Between a laser shutter and a mirror housing, 17.15 mm apart, a 25 mW beam must not be open to the room or to a technician's eye. With the housing's face as datum, its socket is 12.8 mm wide and 8 mm deep, on the axis of a 7 mm beam hole; the shutter's flat face has a 6 mm hole on the same axis. The housing is fitted after the shutter and must not press on it, and 400 instruments are built a year.

A straight piece of tube shuts the beam in. I take 12.7 mm aluminium tube with a 1.5 mm wall: it slides into the socket with 0.1 mm of play and can be bonded there. Sawing to length is the only shaping.

The bore is 9.7 mm, wider than both beam holes, so the tube never clips the beam. Black anodising cuts reflections from stray light inside.

The length is 24.85 mm. Eight millimetres sit in the socket, and the free end stops 0.3 mm short of the shutter, so the housing goes on without pushing against it. The tube's end wall, 1.5 mm thick, faces solid metal around the 6 mm hole. Only light thrown more than 78° off the axis can pass straight out through that gap: the beam runs along the axis and stays in, but a little scattered light can escape.

The model, in FreeCAD:

```python
"""Short beam tube. Z = 0 is its end in the socket, 8 mm behind the housing's face; Z runs toward the shutter."""

import FreeCAD as App
import Part
from FreeCAD import Vector

CELL_X = 53
BEAM_TUBE = 12.7
FOLD_BAR = 38.1
FOLD_OFFSET = 5.5

SHUTTER_X = 3.3
BEAM_PORT_X = CELL_X - (FOLD_OFFSET + FOLD_BAR / 2)

bore = BEAM_TUBE - 3
d = BEAM_TUBE
length = BEAM_PORT_X - SHUTTER_X - 8.3 + 8

result = Part.makeCylinder(d / 2, length).cut(Part.makeCylinder(bore / 2, length))
Part.show(result)
```
